The housing of an eight-channel pipette's manifold parts on the plane of its channels, and this is the rear half, into which everything is laid before the front closes it. Heights are from the cones' ends: eight cylinders at 9 mm pitch have 7.6 mm flanges, 1.5 mm thick, that move between 27 and 30.5 mm; their 5 mm springs push up at 45.5 mm round 1 mm pistons, with at most 7.8 N each; two 2.5 x 40 mm shafts stand on that level, 18 mm either side of centre; and an 11 mm neck turns at 75.6 to 77.8 and 89.9 to 92.3 mm. The front half may differ by 0.2 mm in length and offers 4.1 mm sockets round its screws at (±17, 91) and (±38, 88), plain screw holes at (±18, 20) and an upright slot 2.6 x 2.1 mm at (0, 20). All six screws are 1.8 x 6.5 mm, with their heads seated 2.4 mm in front of the joint, or 1.4 mm at the plain holes. An ejector bar that pulls off by hand surrounds the nose up to 24.8 mm, with 8.5 mm of room behind the joint at the plain holes and less toward its ends; the ejector's 21 mm sleeve comes down round the neck to 93.5 mm; and an 11 x 1.5 mm O-ring on the neck presses up against the bearing at 89.9 mm. 5,000 a year, steamed at 121 °C.

Everything inside has to lie still while the housing is open, so this half does more than mirror a cover. It is injection moulded in PP-GF30: PP bears the steam, and the glass stiffens 1.8 mm walls and the ribs.

The rib over the springs reaches 4.5 mm past the joint, so each 5 mm spring has a whole seat before the front goes on. Slots 1.6 mm wide let the pistons in from the front. All eight springs press with 62 N, about 9.5 mm from the wall. On a rib 69 mm long and 2.2 mm thick that is 62 x 9.5 / 56 = 11 MPa, which is low for this material. Its roots are rounded.

Two ribs 3.5 mm apart give the 1.5 mm flanges 2 mm of travel.

Since the halves can differ by 0.2 mm, only one spigot beside the neck fits closely, at 4.02 mm. The other three are 3.6 mm. A 2.02 mm peg in the front's upright slot fixes the angle and leaves the length free.

The nose is only 4.7 mm deep behind the joint, and its two screws reach 6.5 - 1.4 = 5.1 mm. Through a flat back their points would stand 0.4 mm out, where they can catch a glove once the ejector bar is off. So a round cap over each point carries the back out to 6.5 mm. It closes the 5.7 mm deep screw hole with 0.8 mm and leaves 8.5 - 6.5 = 2 mm of room inside the ejector bar.

The model, in CadQuery:

```python
"""Back shell."""

from math import cos, radians, sin, tan
import cadquery as cq

DRAFT = 0.6
SLOPE = tan(radians(DRAFT))
CHANNELS = 8
PITCH = 9
RETREAT = 2
CHANNEL_Y = [PITCH * (i - (CHANNELS - 1) / 2) for i in range(CHANNELS)]
NOSE = 14.2
NOSE_R = 4.7
NOSE_CAP = 6.5  # depth behind the joint of the caps over the nose screws' points
STEP = 25
WALL, NOTCH, NOTCH_W, ROOF = 1.8, 92, 21.6, 98.5
SHELL_ROWS = [(24, 38.8, 11), (62, 42.7, 11.4), (102, 42, 11.4)]  # height, half width, half thickness
FULLNESS = 2.8
SHELL_SCREWS = [(-38, 88), (-17, 91), (17, 91), (38, 88)]
NOSE_SCREWS, NOSE_PEG = [(side * 2 * PITCH, 20) for side in (-1, 1)], (0, 20)  # inside the ejector bar
SPIGOT, SCREW_FLOOR, PILOT = 1, 1.4, 1.53
SOCKET_D, PEG_SLOT, PEG_H, CLOSE, FREE = 4.1, (2.6, 2.1), 2, 0.08, 0.5  # play of what locates the shells, and of the other spigots
SCREW_SEATS = [(y, z, SPIGOT + SCREW_FLOOR) for y, z in SHELL_SCREWS] + [(y, z, SCREW_FLOOR) for y, z in NOSE_SCREWS]
CYL_SEAT = 27
CYL_FLANGE = 28.5
CYL_TOP = 36
GUIDE_RIB, SPRING_RIB, RIB, STOP_RIB, ROOT_R = CYL_FLANGE + RETREAT, 45.5, 2.2, 1.6, WALL / 2
SHAFT_D = 2.5
SHAFT_L = 40
SHAFT_Y = 18
SHAFT_END = SPRING_RIB + SHAFT_L + 0.5
JOURNAL_D = 11
NECK_FOOT = 75.2
BEARING_TOP = NOTCH + 0.3
BEARING_END = NOTCH - WALL - 0.3


def turned(*points):
    """A body of revolution about z from (radius, height) corners."""
    return cq.Workplane("XZ").polyline(points).close().revolve(360, (0, 0, 0), (0, 1, 0))


def peg(d, z0, z1):
    """A drafted round, d across at z0 and narrowing toward z1."""
    return turned((0, z0), (d / 2, z0), (d / 2 - SLOPE * abs(z1 - z0), z1), (0, z1))


def boss(y, z, d, x0, x1):
    return peg(d, x0, x1).rotate((0, 0, 0), (0, 1, 0), 90).translate((0, y, z))


def drafted(y, z, width, height, x):
    """A block from the joint to depth x, width by height at the joint and narrowing toward +x."""
    return (
        cq.Workplane("YZ", origin=(0, y, z))
        .rect(width, height)
        .workplane(offset=x)
        .rect(width - 2 * x * SLOPE, height - 2 * x * SLOPE)
        .loft(ruled=True)
    )


def oval(z, thick, half):
    """A smooth, full section at height z, about x = 1."""
    points = []
    for k in range(24):
        c, s = cos(radians(15 * k + 37.5)), sin(radians(15 * k + 37.5))
        r = (abs(c) ** FULLNESS + abs(s) ** FULLNESS) ** (-1 / FULLNESS)
        points.append(cq.Vector(1 + thick * r * c, half * r * s, z))
    return cq.Wire.assembleEdges([cq.Edge.makeSpline(points, periodic=True, parameters=list(range(25)))])


def plan(x, inset, drop):
    """The housing's outline in its own plane, at depth x, with its roof lower by drop."""
    low, top = STEP + inset - x * SLOPE, ROOF - drop - 1.15 * inset
    return (
        cq.Workplane("YZ", origin=(x, 0, 0))
        .polyline([(45, top - 15), (45, low), (-45, low), (-45, top - 15)])
        .spline([(y, top - fall) for y, fall in ((-45, 15), (-40, 5.5), (-28, 2), (0, 0), (28, 2), (40, 5.5), (45, 15))])
        .wire()
        .val()
    )


def hull(inset):
    """Half the housing, on the side x < 0, less a wall of inset."""
    body = cq.Solid.makeLoft([oval(z, t + 1 - inset, w - inset) for z, w, t in SHELL_ROWS])
    outline = cq.Solid.makeLoft([plan(0, inset, 0), plan(-6.5, inset, 1.5), plan(-13, inset, 5)])
    half = (
        cq.Workplane(obj=body)
        .intersect(cq.Workplane(obj=outline))
        .edges()
        .filter(lambda e: e.Center().x < -1 and e.Center().z > 80)  # roof to wall
        .fillet(2.5 - inset)
        .cut(drafted(0, NOTCH + 10, NOTCH_W + 2 * inset, 20 + 2 * inset, -13))
    )
    # inside the ejector bar
    r, low, top = NOSE_R - 0.85 * inset, NOSE + 0.85 * inset, STEP + 0.5 + inset
    nose = (
        cq.Workplane("XY", origin=(0, 0, NOSE - 1))
        .slot2D(2 * CHANNEL_Y[-1] + 2 * r, 2 * r, 90)
        .extrude(top - NOSE + 1)
    )
    side = (
        cq.Workplane("XZ")
        .polyline([(0, low), (0, top + 1), (-9, top + 1), (-9, low + 9 * SLOPE)])
        .close()
        .extrude(50, both=True)
    )
    return half.union(nose.intersect(side))


def shell_openings():
    """Half-round passages for cylinders, pistons and shafts, the two bearings in which the neck swivels, and the pry notches."""
    r = JOURNAL_D / 2 + 0.06
    holes = turned((0, NECK_FOOT), (r, NECK_FOOT), (r, BEARING_END - 1), (r + 0.25, BEARING_END - 1), (r + 0.25, BEARING_END), (r, BEARING_END + 0.25),
                   (r, BEARING_TOP + 1), (0, BEARING_TOP + 1))
    passage = turned((0, NOSE - 1), (2.15, NOSE - 1), (2.15, NOSE + 2), (2.3, NOSE + 2), (2.3, CYL_FLANGE), (3.12, CYL_FLANGE), (3.12, CYL_TOP), (0, CYL_TOP))
    for y in CHANNEL_Y:
        holes = holes.union(passage.translate((0, y, 0)))
    pistons = (
        cq.Workplane("XY", origin=(0, 0, SPRING_RIB - 0.5))
        .pushPoints([(4, y) for y in CHANNEL_Y])
        .slot2D(8 + 1.6, 1.6)
        .extrude(RIB + 1)
    )
    shafts = (
        cq.Workplane("XY", origin=(0, 0, SPRING_RIB))
        .pushPoints([(4, -SHAFT_Y), (4, SHAFT_Y)])
        .slot2D(8 + SHAFT_D, SHAFT_D)
        .extrude(SHAFT_END - SPRING_RIB)
    )
    holes = holes.union(pistons).union(shafts)
    for y in (-43, 43):
        holes = holes.union(cq.Workplane("XY", origin=(0, y, 68)).box(1, 4, 3.5))
    return holes


def shell_bays():
    """The room between the shell's cross ribs, rounded where ribs and end walls meet the wall."""
    ribs = [(CYL_SEAT - STOP_RIB, STOP_RIB), (GUIDE_RIB, STOP_RIB), (SPRING_RIB, RIB)]  # the cylinders' flanges move between the first two
    roots = [NOSE + 0.85 * WALL, NOTCH - WALL, *[z for low, t in ribs for z in (low, low + t)]]
    bays = hull(WALL)
    for low, t in ribs:
        bays = bays.cut(drafted(0, low + t / 2, 90, t, -12))

    def at_root(edge):
        c = edge.Center()
        return c.x < -1 and abs(c.y) < 1 and edge.Length() > 12 and any(abs(c.z - z) < 0.2 for z in roots)

    return bays.edges().filter(at_root).fillet(ROOT_R)


def shell_inside():
    """Short ribs and bosses."""
    inside = drafted(0, NECK_FOOT + 0.4 + RIB / 2, JOURNAL_D + 7, RIB, -12)
    for y in (-SHAFT_Y, SHAFT_Y):
        inside = inside.union(drafted(y, SHAFT_END - RIB / 2, 7, RIB, -12))
        for z in (SPRING_RIB, SHAFT_END + 1):
            inside = inside.union(drafted(y, z, 2, 5, -12))  # end stops of the guide shafts
    for y, z in SHELL_SCREWS[::3]:
        inside = inside.union(drafted(1.08 * y, z, 4, 1.4, -12))  # ties the corner bosses to the wall
    for y, z, _ in SCREW_SEATS:
        inside = inside.union(boss(y, z, 4.2, -12, 0))
    inside = inside.union(boss(*NOSE_PEG, 4.6, -12, 0))
    return inside.intersect(hull(WALL / 2))


def make_back_shell():
    half = hull(0).cut(shell_bays()).union(shell_inside())

    # flat faces for the neck's shoulder and the swivel's O-ring
    bearing = (
        cq.Workplane("XY", origin=(0, 0, BEARING_END))
        .moveTo(0, 8.4)
        .threePointArc((-8.4, 0), (0, -8.4))
        .close()
        .extrude(BEARING_TOP - BEARING_END)
    )
    half = half.union(bearing)

    # the cone springs' rib reaches past the joint and gives them whole seats while the housing is open
    half = half.union(drafted(0, SPRING_RIB + RIB / 2, 2 * CHANNEL_Y[-1] + 6, RIB, 4.5))
    half = half.cut(shell_openings())

    # one spigot beside the neck and the peg in its slot locate the shells, whatever each has shrunk
    for (y, z), play in zip(SHELL_SCREWS, (FREE, CLOSE, FREE, FREE)):
        half = half.union(boss(y, z, SOCKET_D - play, 0, SPIGOT))
    half = half.union(boss(*NOSE_PEG, PEG_SLOT[1] - CLOSE, 0, PEG_H))

    # the nose's screws reach past its back, so a cap covers each point
    for y, z in NOSE_SCREWS:
        half = half.union(boss(y, z, 4.2, 1 - NOSE_R, -NOSE_CAP))

    for y, z, seat in SCREW_SEATS:
        half = half.cut(boss(y, z, PILOT + 0.05, seat - SCREW_FLOOR, seat - 7.1))
    return half


result = make_back_shell()
```
